- The skin of a hollow plywood pedestal on a demonstration rig. It hides the boards and carries no load.
- Datum: x = 0 at the pedestal's nose, y = 0 on its centre line, z = 0 on the floor plate that the skin stands on.
- Two side boards to glue to: outer faces at y = ±89.5, from x = 60 to 168.
- The top deck reaches z = 288. Its outline is 179 mm square, with 59.5 mm corners at the nose and 11.5 mm at the back, and is cut off square at x = 15.
- A 6 mm clear foot plate lies on the deck.
- A 182 mm wide water jug hangs with its nearest corner at x = −9, y = 0, and moves up and down. It also sways sideways, up to 7 mm toward the nose.
- The audience sees the front; the rear is the +y side.
- Indoors, dry. Ten a year.

Nothing loads this piece, so 0.5 mm dark card is enough, and it takes up little room beside the jug. It is one laser-cut strip, about 656 mm long and 294 mm high, rolled at four corners.

The outline is 180 mm square outside. The 60 mm nose corners follow the deck and curve away from the jug, so the gap grows on both sides of the middle. The back corners are 12 mm.

The height brings the rim 6 mm above the deck, level with the top of the foot plate, and covers the plywood's cut edge. The 0.5 mm seam lies at x = 114 on the rear, in the middle of a side board. Both ends of the strip are therefore glued to solid wood, and the front shows no joint.

The model, in CadQuery:

```python
"""Sleeve. Its origin lies at mid-height, 147 mm above the floor plate."""

import cadquery as cq

PLY_T = 12
CARD_T = 0.5
PEDESTAL_W = 180
PEDESTAL_D = 180
PEDESTAL_H = 300
NOSE_R = 60
HEEL_R = 12
SLEEVE_RIM = 6  # above the deck
RIM_Z = PEDESTAL_H + SLEEVE_RIM
SLEEVE_H = RIM_Z - PLY_T
SEAM = 0.5
BOARD_X = (PEDESTAL_W + NOSE_R - HEEL_R) / 2


def pedestal_block(inset):
    return (
        cq.Workplane("XY", origin=(PEDESTAL_W / 2, 0, 0))
        .box(PEDESTAL_W - 2 * inset, PEDESTAL_D - 2 * inset, SLEEVE_H)
        .edges("|Z and <X")
        .fillet(NOSE_R - inset)
        .edges("|Z and >X")
        .fillet(HEEL_R - inset)
    )


seam = cq.Workplane("XY", origin=(BOARD_X, PEDESTAL_D / 2, 0)).box(
    SEAM, 4 * CARD_T, SLEEVE_H
)

result = pedestal_block(0).cut(pedestal_block(CARD_T)).cut(seam)
```
